- Carries the two rollers on which a machine's curved door runs.
- Datum: the door's vertical pivot axis, and the upper face of the steel splash tray on which this part stands.
- Rollers: 32 mm across, axis 36 mm above the tray, running between radii 640 and 656 mm. Together their centres cover an arc of 176.2°.
- The door's upright bars reach down to 17 mm above the tray; their inner faces are at radius 657.2 mm.
- From about 15° to 24° along that arc a corner of the tray's opening lies underneath, leaving up to 105 mm unsupported.
- Load: the door is estimated at 60 kg, so 60 x 9.81 / 2 = 294 N on each roller.
- Oil and chips lie on the tray.
- 24 a year.

The rollers need a smooth, level arc 20 mm above the tray. Square bar of 20 mm gives that height directly, and lifts the running face out of the oil and chips on the tray's floor.

The bar is rolled to a mean radius of 645.7 mm, so its top spans 635.7 to 655.7 mm. That supports all but 0.5 mm of the rollers' width, and leaves 1.5 mm to the door's upright bars, which hang 3 mm below the running face.

It covers 180°, about 1.9° or 21 mm more than the rollers' centres need at each end, so neither roller reaches an edge.

A solid section also bridges the tray's opening. With one roller in the middle of 105 mm, the stress is 294 x 105 / 4 / (20³ / 6) = 6 N/mm².

S235 bar rolls easily and welds to the tray. One length makes the whole track, without a joint for the rollers to knock over.

The part in build123d (millimetres):

```python
"""Door track. The origin is on the door's pivot axis, 748 below the tray's upper face."""

from math import sqrt
from build123d import *

Z = Vector(0, 0, 1)
HERE = Location()
SHEET, PLATE = 2.5, 3
TRAY_Z = (745, 880)
DOOR_R = 680
DOOR_ARC = 103
DOOR_SWING = 75
STILE = 20


def size(span):
    return span[1] - span[0]


def about(centre, width):
    return centre - width / 2, centre + width / 2


def spot(place, *point):
    """Where a point of a placed piece lies in the machine."""
    return (place * Pos(*(point or (0, 0, 0)))).position


def heading(place, way=Z):
    return spot(place, *way) - spot(place)


STILE_R = sqrt((DOOR_R - SHEET) ** 2 - STILE ** 2) - STILE / 2
TRACK_Z = (TRAY_Z[0] + PLATE, TRAY_Z[0] + PLATE + STILE)
TRACK_R, TRACK_ARC = round(STILE_R - STILE - 1.5, 1), (-DOOR_ARC - 1, DOOR_SWING + 1)


def outline(plane, points):
    """A closed sketch through (u, v), or (u, v, radius) at a round corner."""
    with BuildSketch(plane) as sketch:
        Polygon(*[tuple(p)[:2] for p in points], align=None)
        for u, v, r in (p for p in points if isinstance(p, tuple) and len(p) == 3 and p[2]):
            fillet(sketch.vertices().sort_by_distance((u, v, 0))[0], r)
    return sketch.sketch


def turned(profile, at=HERE, mode=Mode.ADD, arc=360):
    """A closed profile of (diameter, z), turned about z."""
    section = outline(Plane(at * Plane.XZ.location), [(p[0] / 2, *p[1:]) for p in profile])
    revolve(section, Axis(spot(at), heading(at)), arc, mode=mode)


def door_shell(profile, arc=(-DOOR_ARC, 0)):
    turned([(2 * r, z) for r, z in profile], Rot(0, 0, arc[0]), arc=size(arc))


inner, outer = about(TRACK_R, STILE)
with BuildPart() as track:
    door_shell([(inner, TRACK_Z[0]), (outer, TRACK_Z[0]), (outer, TRACK_Z[1]), (inner, TRACK_Z[1])], TRACK_ARC)

result = track.part
```
